Design the push button on the roof of a small drone. It passes a thumb's press to a switch on a circuit board below.

Heights are from the top of the switch's key at rest, on the common axis.

- The key is a 3.5 mm round pin. It travels 0.25 mm at 1.6 N. The switch body's top is at −8.5 mm.
- The roof has a round hole, 16 mm across at its inner edge, at −0.7 mm, and 1° wider a side going up. The roof's outer surface is at about +0.8 mm.
- The roof is lowered over the button last, so the button must stand upright on the key by itself until then.
- It must not fall out when the aircraft is turned over.
- Height errors between roof and board must never hold the switch down.
- Dry outdoor use; 60,000 a year.

Two demands pull against each other: the button must be captive, yet never press the switch by itself. An 18 mm flange under the 16 mm hole keeps it in. The flange's top is at −1.1 mm, 0.4 mm below the roof's inner edge, and that float absorbs height errors.

A central socket, 3.7 mm in bore and 4 mm deep, slips over the key with 0.1 mm a side. It holds the button upright while the roof comes down, and a flared mouth helps it on.

The cap is 15.6 mm across, so it has 0.2 mm a side in the hole. Its top is at +1.3 mm, and still 0.25 mm proud of the roof when pressed. It is moulded in polycarbonate, hollow round the socket, with walls of about 1.2 mm to avoid thick sections. The socket's wall is thinner: at 1.25 mm on a face of 1.3 mm, its root would sink a faint ring into the visible side. It is 0.75 mm at the root, which is under 60% of the face, and tapers toward the mouth so that it leaves the mould.

The model, in CadQuery:

```python
"""Power button. Heights are from the floor under the standing drone; the key's top at rest, the brief's zero, is SWITCH_TOP, at z = 68.3."""

import cadquery as cq

SMALL_WALL = 1.2
PLAY, LEAD_IN = 0.1, 0.3  # a side, between mouldings that nest
PCB = 0.8
BUTTON_D = 15.6
BUTTON_TOP = 69.6
BUTTON_FLANGE, BUTTON_SEAT, BUTTON_FLOAT = 18, 67.6, 0.4  # it floats, so that no stack of tolerances holds the switch down
BUTTON_SOCKET = 4  # it stands on the switch's key while the shell comes down over it
SOCKET_WALL = 0.75  # at the root, under 60% of the face, so that no ring sinks into the visible side
FLIGHT_BOARD_Z = 55.5
SWITCH_H = 12
SWITCH_KEY = 3.5

SWITCH_TOP = FLIGHT_BOARD_Z + PCB + SWITCH_H
BUTTON_RIM = BUTTON_SEAT - BUTTON_FLOAT

r, flange, under = BUTTON_D / 2, BUTTON_FLANGE / 2, BUTTON_RIM - SMALL_WALL
bore, mouth = SWITCH_KEY / 2 + PLAY, SWITCH_TOP - BUTTON_SOCKET

profile = [
    (0, SWITCH_TOP),
    (bore, SWITCH_TOP),
    (bore + 0.05, mouth + LEAD_IN),
    (bore + LEAD_IN, mouth),
    (bore + SOCKET_WALL - 0.05, mouth),
    (bore + SOCKET_WALL, SWITCH_TOP),
    (r - SMALL_WALL - 0.1, SWITCH_TOP),
    (r - SMALL_WALL, under),
    (flange, under),
    (flange, BUTTON_RIM),
    (r, BUTTON_RIM),
    (r - 0.05, BUTTON_TOP),
    (0, BUTTON_TOP),
]

result = (
    cq.Workplane("XZ")
    .polyline(profile)
    .close()
    .revolve(360, (0, 0, 0), (0, 1, 0))
    .faces(">Z")
    .edges()
    .fillet(0.5)
)
```
